Our mower's rotor is a 60 mm tube with 5 mm walls, and a steel hub, still to be bored, fills the last 60 mm of each end. The rotor is lifted between fixed side plates first. The shaft ends then have to go in from outside, through bearings already in place. Design that shaft end.

Distances from the tube's end, outward: the bearing's 25 mm inner ring from 7 to 41 mm, with its balls at 29.5 mm; a chain sprocket from 44 to 74 mm, bore 20 mm with a 6 mm keyway. The hub's collar reaches 6.5 mm.

It turns at 3,000 rpm and passes up to 11 N·m from the chain, which pulls with 390 N at 70 mm. If a flail is lost, the bearing takes about 2.3 kN. It must come out again for repair. Twenty a year.

Whatever enters through the bearing can be no thicker than its 25 mm ring, so the stub keeps one diameter, 24.98 mm, from 60 mm inside the tube to 44 mm outside. There it steps down to 19.98 mm, and the sprocket seats on the shoulder.

An 8 mm cross hole, 38 mm inside the tube's end, takes a pin through tube, hub and stub. The pin passes the torque and can be driven out again.

The keyway is 22 mm long. At 11 N·m the key bears with 1,100 N on 16 × 2.5 mm, 27 MPa. The stub ends 0.5 mm short of the sprocket's face, so a washer and an M8 bolt in the tapped end clamp the sprocket.

With a flail lost, 2.3 kN acts 23 mm from the hub: 53 N·m. Once a turn the chain's 390 N, 40.5 mm outside the bearing's balls, adds up to 16 N·m: at most 69 N·m on 1,534 mm³, 45 MPa. C45 bar, turned and milled, carries that easily and wears well under the key.

The part in CadQuery (millimetres):

```python
"""Rotor stub. Goes into the hub from outside, through the bearing."""

import cadquery as cq

LEAD_IN, END_TAP = 0.5, 20  # chamfer at a fit; M8 thread in the end of a shaft


def turned(profile):
    """The half section of a round piece, from (diameter, z) corners."""
    return cq.Workplane("XZ").polyline([(d / 2, z) for d, z in profile]).close()


KEYS = {14: (5, 3, 2.3), 20: (6, 3.5, 2.8), 25: (8, 4, 3.3), 30: (8, 4, 3.3)}  # DIN 6885 by shaft: width, depth in the shaft, depth in the hub
TOOL_HUB_Y = 502
TOOL_HUB = 30
ROTOR_HALF = 458
STUB_PLUG, STUB_D, STUB_END_D, STUB_KEY, CROSS_PIN_D, CROSS_PIN_IN = 60, 25, 20, 22, 8, 38
STUB_STEP, STUB_END = (y - ROTOR_HALF for y in (TOOL_HUB_Y, TOOL_HUB_Y + TOOL_HUB - 0.5))


def key_seat(shaft, middle, length):
    """The floor of a keyway on the +x side of a shaft along z."""
    width, depth, _ = KEYS[shaft]
    floor = cq.Plane(origin=(shaft / 2 - depth, 0, middle), xDir=(0, 0, 1), normal=(1, 0, 0))
    return cq.Workplane(floor).slot2D(length, width)


seat, end = STUB_D - 0.02, STUB_END_D - 0.02
stub = turned([
    (0, -STUB_PLUG), (seat - 2, -STUB_PLUG), (seat, 1 - STUB_PLUG),
    (seat, STUB_STEP - LEAD_IN), (seat - 2 * LEAD_IN, STUB_STEP), (end, STUB_STEP),
    (end, STUB_END - LEAD_IN), (end - 2 * LEAD_IN, STUB_END),
    (8, STUB_END), (8, STUB_END - END_TAP), (0, STUB_END - END_TAP),
]).revolve(360, (0, 0, 0), (0, 1, 0))
stub = stub.cut(key_seat(STUB_END_D, STUB_STEP + TOOL_HUB / 2, STUB_KEY).extrude(STUB_END_D / 2))
cross_pin_hole = cq.Workplane("YZ").center(0, -CROSS_PIN_IN).circle(CROSS_PIN_D / 2).extrude(seat, both=True)
stub = stub.cut(cross_pin_hole)

result = stub
```
